Lower box of a pipette-tip rack, 500,000 a year. Datum: bench, footprint centre, +y rearward; mm.

- Nest: outline 127.76 × 85.48, flange 2.41 high.
- Tip deck: 111.6 × 75.6, underside at z 77, pressed with 240 N along any row. Prong pairs, 11 wide, 1 thick, 5 long, have outer faces at y ±37.8 (x ±26) and x ±55.8 (y ±16). At x 0, legs 6 wide pass outside y ±37.6, down to z 74.7; their barbs hook inward to ±37.05 at z 75.75.
- Lid: rests at z 78, inside 114.4 × 78.4, front face y −40.25. Its edge hangs to z 75, notched at the rear for hinge lugs from x ±31.8 to ±33.8, up to z 78.5. Its 2.8 sockets open outward at x ±31.8, y 45, z 77. Its sprung hook, in a window 7.6 wide, reaches y −41.7 at z 72.85.
- Tips: 12 × 8, 9 pitch, ends at z 13.6; they may drip.

Contents must show. Wiped with ethanol; autoclaved at 121 °C.

The deck needs a ledge at z 77, well inside the foot's outline. I fold a 1 mm wall inward between six posts, so that each arch's roof is the ledge and the load runs down the wall under it. Seven ribs on each long wall, 1.5 mm thick at the floor, stiffen it between the tip columns. A rib in each corner post also carries the deck.

Slots 11.4 mm wide take the prong pairs with 0.2 mm at each end. A notch on each long side leaves a 1 mm edge for the barb to hook under.

The front catch overlaps the lid's hook by 0.9 mm, and its back stands 0.25 mm from the lid's wall to hold it in. Two 2.6 mm balls on lugs form the hinge. Low rings on the floor keep each tip's drips apart.

Medical polypropylene shows the contents and stands 121 °C. It is injection moulded, with four slides for the arches and the posts' flared feet cored from below. The slides can't draw the pocket behind the catch, where the barb hooks, or the balls' undersides: steel from below forms these, through the arches' open feet.

The part in build123d (millimetres):

```python
"""Base."""

from math import radians, tan
from build123d import *

COLUMNS, ROWS, PITCH = 12, 8, 9  # SBS 96-well grid
WALL, DRAFT, SIDE_DRAFT = 1, 0.6, 2
LEAN = tan(radians(DRAFT))
PLAY = 0.2
LAND = 0.5
FOOT_L, FOOT_W, FOOT_H, FOOT_R = 127.76, 85.48, 2.41, 3.2  # SBS footprint and flange
RIM_L, RIM_W, RIM_R, RIM_Z = 114, 78, 2.5, 78
SEAT_Z = 77
ARCH_Z, ARCH_BEVEL = SEAT_Z - WALL, 2.5
FOOT_LEDGE, FOOT_EDGE_R = 1.3, 1.4  # an SBS flange is 1.27 wide at least
FLARE_L, FLARE_Z = FOOT_L - 2 * FOOT_LEDGE, 33
HOLLOW_W, HOLLOW_Z = 10.4, 24  # the flared feet are cored from below
BAY_DEPTH, BAY_R, BAY_REACH = 2.7, 1.3, 14
LONG_BAY, SHORT_BAY, SHORT_BAY_Y = 70, 17, 16
SIDES = [Rot(Z=a) for a in (0, 180)]
BAYS = [(LONG_BAY, side * Pos(0, RIM_W / 2)) for side in SIDES]
BAYS += [(SHORT_BAY, Rot(Z=a) * Pos(s * SHORT_BAY_Y, RIM_L / 2)) for a in (90, 270) for s in (-1, 1)]
BASE_RIBS, BASE_RIB_Z, BASE_RIB_T, BASE_RIB_DEPTH, RIB_DRAFT = 7, 68, 1.5, 3.5, 0.5  # thickness and depth at the floor
POST_RIB_X, POST_RIB_T, POST_RIB_DEPTH = 5 * PITCH, 1.7, 2.5
WELL_D, WELL_WALL, WELL_H, WELL_DRAFT = 7.8, 0.6, 1, 5
FLOOR_R, RIM_LEAD = 0.4, 0.4
CATCH_W, CATCH_T, CATCH_Y, CATCH_Z, CATCH_TOP = 6.6, 1, 41.5, 73, 79.5
NOSE_Y, NOSE_H, CATCH_LEAD = 42.6, 3.5, 1.5
BRACKET_T, BRACKET_Z, BRACKET_H = 1, 74.5, 11
HINGE_X, HINGE_Y, HINGE_Z = 32, 45, 77  # the lugs' inner faces and the axis
BALL_D = 2.6
BALL_PROUD = 1.5
LUG_T = 1.6
LUG_R = 2.5
BALL_X = HINGE_X - BALL_PROUD + BALL_D / 2
PRONG_X = 26
PRONG_SPAN = 11
PRONGS = [side * Pos(s * PRONG_X, RIM_W / 2) for side in SIDES for s in (-1, 1)]
PRONGS += [place for width, place in BAYS if width == SHORT_BAY]
TAB_Y = 37.6
LEG_PLAY = 0.1
NOTCH_Y = TAB_Y - LEG_PLAY
GRID = [place.position for place in GridLocations(PITCH, PITCH, COLUMNS, ROWS)]
FROM_EDGE, TO_EDGE = (Align.CENTER, Align.MIN), (Align.CENTER, Align.MAX)


def downward(z):
    """A level sketch plane that extrudes downward."""
    return Plane((0, 0, z), x_dir=(-1, 0, 0), z_dir=(0, 0, -1))


def rim_outline(inset):
    with BuildSketch(mode=Mode.PRIVATE) as outline:
        RectangleRounded(RIM_L - 2 * inset, RIM_W - 2 * inset, RIM_R - inset)
    return outline.sketch


def bay(width, grow):
    """The arched recess between two posts, from the rim's edge; grown by a wall, it is that wall's inside."""
    with BuildPart(mode=Mode.PRIVATE) as recess:
        spread = grow + ARCH_Z * LEAN
        with BuildSketch(Pos(0, -BAY_DEPTH - spread)) as plan:
            back = width / 2 + spread
            mouth = back + BAY_REACH * tan(radians(SIDE_DRAFT))
            Polygon((-back, 0), (back, 0), (mouth, BAY_REACH), (-mouth, BAY_REACH), align=None)
            fillet(plan.vertices().group_by(Axis.Y)[0], BAY_R + grow)
        extrude(amount=ARCH_Z + grow, taper=DRAFT)
        for s in (-1, 1):
            spring_line = (s * (width / 2 + grow), 0, ARCH_Z - ARCH_BEVEL + grow / 2)
            split(bisect_by=Plane(spring_line, z_dir=(s, 0, 1)), keep=Keep.BOTTOM)
    return recess.part


def bays(grow):
    return [place * bay(width, grow) for width, place in BAYS]


def base_hollows():
    """The room for the tips, and the recess under the floor."""
    with BuildPart(mode=Mode.PRIVATE) as hollows:
        with BuildSketch(downward(RIM_Z)):
            add(rim_outline(WALL))
        extrude(amount=RIM_Z - FOOT_H, taper=DRAFT)
        with BuildSketch():
            RectangleRounded(FOOT_L - 2 * WALL, FOOT_W - 2 * WALL, FOOT_R - WALL)
        extrude(amount=FOOT_H - WALL, taper=DRAFT)
        add(bays(WALL), mode=Mode.SUBTRACT)
        room = hollows.solids().sort_by(SortBy.VOLUME)[-1]
        fillet(room.faces().sort_by(Axis.Z)[0].edges(), FLOOR_R)
    return hollows.part


with BuildPart() as base:
    # Foot flange, flared posts and the bays between them
    with BuildSketch():
        RectangleRounded(FOOT_L, FOOT_W, FOOT_R)
    extrude(amount=FOOT_H)
    with BuildSketch(Plane.YZ) as section:
        Rectangle(FOOT_W, FOOT_H, align=FROM_EDGE)
        fillet(section.vertices().group_by(Axis.Y)[-1], FOOT_EDGE_R)
    extrude(amount=FOOT_L, both=True, mode=Mode.INTERSECT)
    inset = (RIM_Z - FOOT_H) * LEAN
    with BuildSketch(Plane.XY.offset(FOOT_H)):
        RectangleRounded(FLARE_L, RIM_W - 2 * inset, RIM_R - inset)
    for z in (FLARE_Z, RIM_Z):
        with BuildSketch(Plane.XY.offset(z)):
            add(rim_outline((RIM_Z - z) * LEAN))
    loft(ruled=True)
    add(bays(0), mode=Mode.SUBTRACT)
    hollows = base_hollows()
    add(hollows, mode=Mode.SUBTRACT)
    chamfer(base.faces().sort_by(Axis.Z)[-1].inner_wires()[0].edges(), RIM_LEAD)

    # A wedge is cored out of each flared foot
    for z in (FOOT_H - WALL, HOLLOW_Z):
        post = RIM_L / 2 - (RIM_Z - z) * LEAN
        gap = (FLARE_L / 2 - post) * (FLARE_Z - z) / (FLARE_Z - FOOT_H) - WALL
        with BuildSketch(Pos(post + gap / 2, 0, z)):
            Rectangle(gap, HOLLOW_W - 2 * z * LEAN)
    wedge = loft(mode=Mode.PRIVATE)
    with GridLocations(0, 2 * SHORT_BAY_Y, 1, 3), PolarLocations(0, 2):
        add(wedge, mode=Mode.SUBTRACT)

    # Ribs between the tip columns keep the long walls from buckling
    with BuildSketch(Plane.XY.offset(FOOT_H)):
        with GridLocations(PITCH, RIM_W - 2 * (BAY_DEPTH + inset) - BASE_RIB_DEPTH, BASE_RIBS, 2):
            Rectangle(BASE_RIB_T, BASE_RIB_DEPTH + 2 * WALL)
    add(extrude(amount=BASE_RIB_Z - FOOT_H, taper=RIB_DRAFT, mode=Mode.PRIVATE) - bays(0))

    # A rib in each corner post rises to the deck and seats it
    with BuildSketch(Plane.XY.offset(FOOT_H)):
        with GridLocations(2 * POST_RIB_X, RIM_W - 2 * inset + WALL - POST_RIB_DEPTH, 2, 2):
            Rectangle(POST_RIB_T, POST_RIB_DEPTH + 3 * WALL)
    add(extrude(amount=SEAT_Z - FOOT_H, taper=RIB_DRAFT, mode=Mode.PRIVATE) & hollows)

    # A drip well under each tip
    with BuildSketch(Plane.XZ):
        with Locations(((WELL_D - WELL_WALL) / 2, FOOT_H)):
            Trapezoid(WELL_WALL, WELL_H, 90 - WELL_DRAFT, align=FROM_EDGE)
    well = revolve(axis=Axis.Z, mode=Mode.PRIVATE)
    with Locations(GRID):
        add(well)

    # Slots in the ledge for the deck's prongs, and a notch in the rim for each tab's leg
    with BuildSketch(Plane.XY.offset(ARCH_Z)):
        with Locations([place * Pos(0, -WALL) for place in PRONGS]):
            Rectangle(PRONG_SPAN + 2 * PLAY, BAY_DEPTH - WALL, align=TO_EDGE)
        with Locations([side * Pos(0, NOTCH_Y) for side in SIDES]):
            Rectangle(CATCH_W, BAY_DEPTH, align=FROM_EDGE)
    extrude(amount=RIM_Z - ARCH_Z, mode=Mode.SUBTRACT)

    # The catch rises through the clasp's window and holds the lid's wall in, so that the clasp itself must bend
    with BuildSketch(Plane.YZ):
        heel = CATCH_T - CATCH_Y
        Polygon((heel, CATCH_Z), (heel, CATCH_TOP - CATCH_LEAD), (LAND - CATCH_Y, CATCH_TOP), (-CATCH_Y, CATCH_TOP),
                (-CATCH_Y, CATCH_Z + NOSE_H), (-NOSE_Y, CATCH_Z + LAND), (-NOSE_Y, CATCH_Z), align=None)
    extrude(amount=CATCH_W / 2, both=True)

    # Two brackets carry it, passing under the deck's tab and the lid's edge
    with BuildPart():
        back, foot = BAY_DEPTH + (WALL - RIM_W) / 2, BRACKET_Z - BRACKET_H
        with BuildSketch(Plane.YZ):
            Polygon((back, foot), (back, ARCH_Z), (-NOTCH_Y, ARCH_Z), (-NOTCH_Y, BRACKET_Z), (-CATCH_Y, BRACKET_Z),
                    (-CATCH_Y, CATCH_Z), align=None)
        extrude(amount=CATCH_W / 2, both=True)
        with BuildSketch(Pos(0, back, foot)):
            Rectangle(CATCH_W - 2 * BRACKET_T, BAY_REACH)
        extrude(amount=ARCH_Z - foot, taper=DRAFT, mode=Mode.SUBTRACT)

    # Hinge lugs, each with a ball on its inner face
    with BuildSketch(Plane.YZ.offset(HINGE_X)):
        root, edge = RIM_W / 2 - BAY_DEPTH - WALL / 2, RIM_W / 2
        Polygon((root, HINGE_Z - LUG_R), (HINGE_Y, HINGE_Z - LUG_R), (HINGE_Y, HINGE_Z + LUG_R),
                (edge, RIM_Z), (edge - WALL / 2, RIM_Z), (edge - WALL / 2, ARCH_Z), (root, ARCH_Z), align=None)
        with Locations((HINGE_Y, HINGE_Z)):
            Circle(LUG_R)
    lug = extrude(amount=LUG_T)
    with Locations(Pos(BALL_X, HINGE_Y, HINGE_Z) * Rot(Y=90)):
        ball = Sphere(BALL_D / 2, mode=Mode.PRIVATE)
    ball = split(ball, Plane.YZ.offset(HINGE_X), Keep.BOTTOM, mode=Mode.ADD)
    mirror([lug, ball], Plane.YZ)

result = base.part
```
